Could you draw the small piece that carries the encoder magnet on the end of a motor shaft? The magnet is a disc, 6 mm across and 2.5 mm thick, magnetised across its diameter. An angle chip reads it from behind.

Datum is the shaft's end face. The steel shaft has an M4 thread, 9 mm deep, with a 5 mm centring bore in its first 2 mm. The magnet's free face must stand 3.7 mm behind the datum and run true with the shaft. The chip's board begins at 6.3 mm. Around the piece there is a fixed ring with a 23 mm bore.

It turns at up to 6500 rpm, both ways, and must never work loose. The magnet's field must not be led away from the chip. 20,000 a year.

The magnet's field must reach the chip, so the holder cannot be steel. Free-cutting brass C360 is non-magnetic and turns quickly from bar.

A thread alone centres badly. The M4 stud, 7 mm long, therefore only pulls; a 4.98 mm pilot in the shaft's 5 mm bore does the centring, and a 9 mm shoulder sits square on the end face. These three are turned together. A groove between pilot and thread, 3 mm across its root, gives the thread a clean end. Retaining compound on the stud locks it for both directions of turning.

The head is 3.2 mm high with a pocket 6.05 mm wide and 2 mm deep. That leaves 1.2 mm of brass between magnet and steel, and puts the magnet's face at 1.2 + 2.5 = 3.7 mm. Half a millimetre of magnet stands out, and it is bonded in. Two flats, 8 mm across, take a spanner and still leave almost 1 mm beside the pocket.

CAD program (build123d, mm):

```python
"""Magnet holder."""

from build123d import *

FINE = 0.25
PRESS = 0.02
SLIP = 0.05
END_THREAD = 4
END_PILOT_D = 5
END_PILOT_L = 2
MAGNET_D = 6
HOLDER_D, HOLDER_AF, HOLDER_H, HOLDER_POCKET, HOLDER_STUD_L = 9, 8, 3.2, 2, 7


def outline(corners, plane=Plane.XY):
    """A polygon whose corners (x, y, radius) are rounded."""
    with BuildSketch() as sketch:
        with BuildLine():
            Polyline([corner[:2] for corner in corners], close=True)
        make_face()
        for x, y, radius in (corner for corner in corners if len(corner) > 2):
            fillet(sketch.vertices().sort_by_distance((x, y, 0))[0], radius)
    return plane * sketch.sketch_local


def half_section(corners):
    """Corners (r, z) or (r, z, radius) of a piece that is revolved about Z."""
    return outline(corners, Plane.XZ)


HOLDER_PILOT_R = (END_PILOT_D - PRESS) / 2
HOLDER_STUD = [(END_THREAD / 2 - 0.6, -HOLDER_STUD_L), (END_THREAD / 2, 0.6 - HOLDER_STUD_L), (END_THREAD / 2, 0.5 - END_PILOT_L), (HOLDER_PILOT_R - 0.2, 0.5 - END_PILOT_L), (HOLDER_PILOT_R, 0.7 - END_PILOT_L),
               (HOLDER_PILOT_R, 0, FINE), (HOLDER_D / 2, 0)]
HOLDER_RELIEF = (END_THREAD - 1, -END_PILOT_L - 0.7, 1.2)

with BuildPart() as holder:
    revolve(half_section([(0, -HOLDER_STUD_L), *HOLDER_STUD, (HOLDER_D / 2, HOLDER_H), (0, HOLDER_H)]), Axis.Z)
    with BuildSketch(Plane.XY.offset(HOLDER_RELIEF[1])):
        Circle(END_THREAD / 2 + 0.2)
        Circle(HOLDER_RELIEF[0] / 2, mode=Mode.SUBTRACT)
    extrude(amount=HOLDER_RELIEF[2], mode=Mode.SUBTRACT)
    with Locations((0, 0, HOLDER_H)):
        Hole((MAGNET_D + SLIP) / 2, HOLDER_POCKET)
    with BuildSketch(), GridLocations(1, HOLDER_AF + 2, 1, 2):
        Rectangle(HOLDER_D, 2)
    extrude(amount=HOLDER_H, mode=Mode.SUBTRACT)

result = holder.part
```
